Brings two leads out through the end wall of a cement-filled aluminium case. Datum: the wall's inside face, and the case's mounting face for heights.

- Window: 16 x 7 mm, corners 1.5 mm, centred 5.5 mm up, in a 1 mm wall. From 8.9 mm up the wall curves into the roof, with a 2.5 mm radius inside.
- Leads: 3.1 mm across, 9 mm pitch, 5.5 mm up. Each is pushed in from outside with a 3.0 mm wide metal tongue in front.
- Holds wet cement back at the window, bedded in silicone. The cement's open face is 1.3 mm up, and the roof's lining 11.1 mm up.
- Also stops the heating element lengthwise. The element ends in two 4 x 4 mm stops, 28 mm apart and centred 6.15 mm up, 13.3 mm from the wall. Leave 0.3 mm there.
- Must not drop out of the window, though the parts can shift by 0.6 mm.
- 760 V between the leads; hot cement.
- 50,000 a year.

Hot cement and 760 V between the leads suggest a ceramic. Steatite can be dry-pressed along the bores, as nothing is undercut in that direction.

- The nose is 15.7 x 6.7 mm, which leaves 0.3 mm for scatter in firing. It is 1.5 mm long, so it keeps the leads off the wall's cut edge and stays in the window after a 0.6 mm shift.
- The flange, 32 x 8.4 x 2.5 mm, overlaps the window on all sides and, bedded in silicone, dams the cement. Its lower edge is level with the cement's open face. Its edge towards the wall is rounded to 0.5 mm for the curve under the roof; the 0.02 mm that still fouls is taken up by the silicone.
- Two 3.5 mm bores pass both the leads and the tongues. Their outer mouths are rounded to 0.5 mm to spare the braid.
- Two 4 x 4 mm legs reach 13 mm from the wall and meet the element's stops. The bush thus locates the element, and the element keeps the bush in place.

The part in OpenSCAD (millimetres):

```openscad
// Lead bush. The nose fills the window and the flange, at x = 0, laps it all round. Two legs meet the element's stops,
// so that the bush stops the element and the element keeps the bush in its window.
// x = 0 is the wall's inside face, and z = 0 the leads' axis, 5.5 mm above the case's mounting face.

$fn = 96;
eps = 0.01;

SHEET = 1;
PAN_LENGTH = 150;
WINDOW = [16, 7];
WINDOW_R = 1.5;
AXIS = 5.5;
WALL = SHEET - PAN_LENGTH / 2;  // inside of the end wall with the window
PLATE = 0.8;
MICA = 0.3;
BED = 0.2;  // silica-filled silicone fills this gap, laid wet between cement and mica to take up their scatter
CEMENT_LEVEL = PLATE + MICA + BED;
LEAD_PITCH = 9;
PLAY = 0.3;
BUSH_NOSE = 1.5;
BUSH_BORE = 3.5;
BUSH_EDGE = 0.5;
BUSH_BACK = 2.5;  // flange behind the wall
CORE_LENGTH = 120;
CORE_WIDTH = 28;
CORE_START = -53.5;
STOP = 4;
END_PLAY = 0.3;  // at each end of the element; both together, with all scatter, stay under the length of the bush's nose
CORE_END = CORE_START + CORE_LENGTH;
STOP_LENGTH = -WALL - CORE_END - END_PLAY;
FLANGE = [CORE_WIDTH + STOP, 2 * (AXIS - CEMENT_LEVEL)];
LEG_END = CORE_START - STOP_LENGTH - END_PLAY - WALL;

// Points of an arc from angle a to angle b.
function arc(centre, r, a, b, steps = 24) =
    [for (i = [0:steps]) let (t = a + (b - a) * i / steps) centre + r * [cos(t), sin(t)]];

module rounded_rectangle(size, r) {
    offset(r = r) square([size[0] - 2 * r, size[1] - 2 * r], center = true);
}

// The section of the element's stops and of the bush's legs.
module stops() {
    for (side = [-1, 1])
        translate([side * CORE_WIDTH / 2, 0]) rounded_rectangle([STOP, STOP], STOP / 4);
}

// Flange with its edge towards the wall rounded.
module flange() {
    hull()
        for (x = [-1, 1], y = [-1, 1])
            translate([x * (FLANGE[0] / 2 - WINDOW_R), y * (FLANGE[1] / 2 - WINDOW_R), 0])
                rotate_extrude()
                    polygon(concat(
                        [[0, 0]],
                        arc([WINDOW_R - BUSH_EDGE, BUSH_EDGE], BUSH_EDGE, -90, 0),
                        [[WINDOW_R, BUSH_BACK], [0, BUSH_BACK]]
                    ));
}

// Bore for a lead, with a rounded mouth at the nose.
module bore() {
    rotate_extrude()
        polygon(concat(
            [[0, -BUSH_NOSE - eps], [BUSH_BORE / 2 + BUSH_EDGE, -BUSH_NOSE - eps]],
            arc([BUSH_BORE / 2 + BUSH_EDGE, BUSH_EDGE - BUSH_NOSE], BUSH_EDGE, -90, -180),
            [[BUSH_BORE / 2, BUSH_BACK + eps], [0, BUSH_BACK + eps]]
        ));
}

module bush() {
    difference() {
        union() {
            flange();
            translate([0, 0, BUSH_BACK - eps])
                linear_extrude(LEG_END - BUSH_BACK + eps) stops();
            translate([0, 0, -BUSH_NOSE])
                linear_extrude(BUSH_NOSE + eps)
                    rounded_rectangle([WINDOW[0] - PLAY, WINDOW[1] - PLAY], WINDOW_R);
        }
        for (side = [-1, 1])
            translate([side * LEAD_PITCH / 2, 0, 0]) bore();
    }
}

rotate([90, 0, 90]) bush();
```
